Design the moving part of a normally shut solenoid valve for gas between vacuum and 1.33 bar; 4,000 are needed a year. Heights are from the seat's crown, which is 2.8 mm across with a 2.4 mm orifice. The part slides in a 7 mm sleeve and must lift 0.6 mm before it meets a flat magnetic pole at 24.3 mm. A magnetic ring round the sleeve, from 10.8 to 15.6 mm, feeds flux in from the side. It carries a rubber sealing button, 3.8 mm across and 2.2 mm tall, whose back 1.3 mm widens to 4.4 mm. A spring of 2.8 mm outside diameter presses it shut from the pole, and needs 8.6 mm of length when shut. Gas leaves sideways just above the crown, and none may stay trapped.

Flux and dry gas together call for 430 stainless, turned, tumbled and passivated. A diameter of 6.9 mm leaves 0.05 mm a side in the sleeve, which keeps the magnetic side gap small. The length is 24.3 − 0.6 = 23.7 mm.

The spring sits in a 3 mm hole, 8 mm deep, in the upper end. When shut, its last 0.6 mm bridges the gap; when open, it lies flush and the steel faces meet. Round that hole, 30 mm² of steel is left for the flux.

The nose has a 3.8 mm mouth that opens to 4.4 mm behind, so the button snaps in and is held by its wider back. Over the lowest 5 mm the outside narrows to 6 mm, which gives the gas room to leave. A 1.5 mm hole along the axis and a cross hole at 3.8 mm vent the spaces behind the button and above the plunger.

The model, in FreeCAD:

```python
"""Plunger."""

import FreeCAD as App
import Part
from FreeCAD import Vector

UNDERCUT = 1
BREAK = 0.3
SEAT_Z = -8.3
STROKE = 0.6
SLEEVE_TOP = 19
POLE_L = 3
PLUNGER_D, NECK_D, NECK_L, VENT_D, VENT_Z, SPRING_HOLE, SPRING_DEPTH, POLE_EDGE = 6.9, 6, 5, 1.5, 3.8, 3, 8, 0.1
TIP_D, TIP_H, TIP_RIM_D, TIP_RIM_H = 3.8, 2.2, 4.4, 1.3
POLE_Z = SLEEVE_TOP - POLE_L
PLUNGER_L = POLE_Z - STROKE - SEAT_Z
RIGHT = Vector(1, 0, 0)
UP = Vector(0, 0, 1)


def thread(d, start, end, under=UNDERCUT):
    """Outline of a male thread, chamfered to its root at both ends."""
    return [(d - under, start), (d, start + under / 2), (d, end - under / 2), (d - under, end)]


def collar(d, start, end, edge=BREAK):
    """Outline of a plain diameter with both edges broken."""
    return thread(d, start, end, 2 * edge)


PLUNGER_LINE = [(NECK_D, 0), (NECK_D, NECK_L), (PLUNGER_D, NECK_L + BREAK), *collar(PLUNGER_D, 0, PLUNGER_L, POLE_EDGE)[2:]]


def section(line):
    """The half section between an outline and the z axis."""
    points = [Vector(0, 0, line[0][1]), *[Vector(d / 2, 0, z) for d, z in line], Vector(0, 0, line[-1][1])]
    return Part.Face(Part.makePolygon(points + points[:1]))


def bore(piece, d, start, end):
    """Cuts a round hole along the z axis of the piece."""
    return piece.cut(Part.makeCylinder(d / 2, end - start, Vector(0, 0, start)))


plunger = section(PLUNGER_LINE).revolve(Vector(0, 0, 0), UP, 360)
plunger = bore(plunger, TIP_D, 0, TIP_H)
plunger = bore(plunger, TIP_RIM_D, TIP_H - TIP_RIM_H, TIP_H)
plunger = bore(plunger, SPRING_HOLE, PLUNGER_L - SPRING_DEPTH, PLUNGER_L)
plunger = bore(plunger, VENT_D, 0, PLUNGER_L)  # with the cross hole, vents the rooms behind the tip and above the plunger
plunger = plunger.cut(Part.makeCylinder(VENT_D / 2, PLUNGER_D, Vector(-PLUNGER_D / 2, 0, VENT_Z), RIGHT))

result = plunger.removeSplitter()
Part.show(result)
```
